Moving core for the solenoid that unlocks a guard door; 30,000 a year, 500,000 strokes of 3.5 mm, in a dry housing at -20 to 60 °C.

The coil has 1,000 turns and gets 1.7 A to start. Springs resist with 11 N at that point, where the gap is widest.

Heights from the core's lower end:
- It slides in a brass tube of 12.5 mm bore.
- Below it stands a fixed steel pole with a conical cup: floor 8.8 mm across, widening to 11.6 mm over 2.7 mm. A 0.2 mm brass shim lies between.
- A brass tube is pressed into the lower end: 5.03 mm across for 6.8 mm, then 4.9 mm up to 20.6 mm.
- The lock bolt is pressed into the top: tail 6.03 mm across, 7 mm long, its shoulder on the core's end at 27.8 mm.
- A steel plate with collar leads the flux in from the side, 23.8 to 27.8 mm up when drawn, 3.5 mm lower when locked.

The start of the stroke is the hard part, with the widest gap and 11 N to beat. I give the lower end a cone that matches the pole's cup, from 8.8 to 12.3 mm over 3.4 mm. Its flank stands at 27° to the axis, so the gap across it is (3.5 + 0.2) x sin 27° = 1.7 mm, where flat faces would have 3.7 mm.

The core is 12.3 mm across, with 0.2 mm of play in the brass tube. At 27.8 mm long it still reaches the top of the plate's collar when drawn.

A 5 mm bore from below takes the brass tube and a 6 mm bore, 7.3 mm deep, the bolt. Both parts are then held in line by one piece. Outside and bores are turned in one chucking to keep them concentric.

Free-cutting steel 11SMnPb30 is magnetically soft and turns quickly. It is nickel plated against rust, with the bores masked to keep their press fits.

The part in FreeCAD (millimetres):

```python
"""Armature."""

import FreeCAD as App
import Part
from FreeCAD import Vector

STROKE, OVERRUN = 3, 0.5  # the lock bolt's rise above its rest, and how far it is drawn below it: 3.5 mm in all
LENGTH = 165
COLLAR_L = 23.5
YOKE_Z = 93.5
YOKE_T = 2
CORE_D = 12.4
ARMATURE_D = 12.3
POLE_H = 18
CONE_D = 8.8
CONE_H = 3.5
PRESS_D = 6
PRESS_L = 7
TUBE_SEAT = 5
SHIM_T = 0.2
ARMATURE_Z = YOKE_Z + YOKE_T + POLE_H - CONE_H + SHIM_T + OVERRUN
ARMATURE_TOP = LENGTH - COLLAR_L - STROKE


def turned(*points):
    """A piece turned about z from its half section (r, z)."""
    outline = [Vector(r, 0, z) for r, z in points]
    section = Part.Face(Part.makePolygon(outline + outline[:1]))
    return section.revolve(Vector(0, 0, 0), Vector(0, 0, 1), 360)


length, r, cone = ARMATURE_TOP - ARMATURE_Z, ARMATURE_D / 2, CONE_H * (ARMATURE_D - CONE_D) / (CORE_D - CONE_D)
step = length - PRESS_L - 0.3

result = turned((TUBE_SEAT / 2, 0), (CONE_D / 2, 0), (r, cone), (r, length - 0.3), (r - 0.3, length),
                (PRESS_D / 2, length), (PRESS_D / 2, step), (TUBE_SEAT / 2, step))
Part.show(result)
```
